Where two members of a robot arm join, twelve M5 countersunk screws and a loose locating pin sit in a round recess, and this part covers them. The recess has a floor of 149 mm diameter, is 19 mm wide and 1.5 mm deep, and has a 152 mm shoulder at one side. At the other side there is either a second shoulder or, 1.5 mm beyond the recess, a housing that turns. The cover must keep out dust and splashes, keep the pin in, and come off by hand for service without opening the joint. It is used indoors at 5 to 35 °C on a joint whose surface runs warm. We need 900 a year.

A closed elastic ring needs no fastener, and it can be rolled aside to reach the screws. EPDM stands the warmth and keeps its stretch.

The ring is a plain slice of extruded tube, so the only tool is a die, and the length is set by the cut. Its free bore is 143 mm and its outside 147.7 mm. On the 149 mm floor it is stretched by about 4 %, which presses it on the floor all round, over the sunk screw heads and the pin. A stretch of 1 %, with a bore only 1.7 mm under the floor's diameter, would be too little. The joint's surface runs 26 K over the room, so up to 61 °C, and from 20 °C the rubber then outgrows the aluminium by about 0.8 mm; extruded tube of this size easily scatters by another 1 mm. A wide band would then lie loose, and could creep against a turning housing. Of the 6 mm between this bore and the floor, warmth and scatter together leave about 4 mm.

It is cut 18.8 mm long, and the stretch draws it in to about 18.4 mm in a 19 mm recess, so its edge stays out of the gap to a turning housing. The wall is 2.35 mm. That is more than the recess is deep, so the fitted band stands about 0.8 mm proud of the shoulder; a finger can catch it there to roll it off.

The part in OpenSCAD (millimetres):

```openscad
// Elbow seam band.

$fn = 360;

// the recess of a seam band, how much smaller in radius the band is made, and its wall
BAND = 1.5;
BAND_STRETCH = 3;
BAND_WALL = 2.35;

seam = 76;
band = 19;

eps = 0.01;

module ring(inner, outer, z0, z1) {
    translate([0, 0, z0])
        difference() {
            cylinder(r = outer, h = z1 - z0);
            translate([0, 0, -eps])
                cylinder(r = inner, h = z1 - z0 + 2 * eps);
        }
}

// It is stretched over the seam screws, and has a shoulder at one side or at both.
module seam_band() {
    bore = seam - BAND - BAND_STRETCH;  // free, before it is stretched on the floor
    ring(bore, bore + BAND_WALL, 0, band - 0.2);
}

seam_band();
```
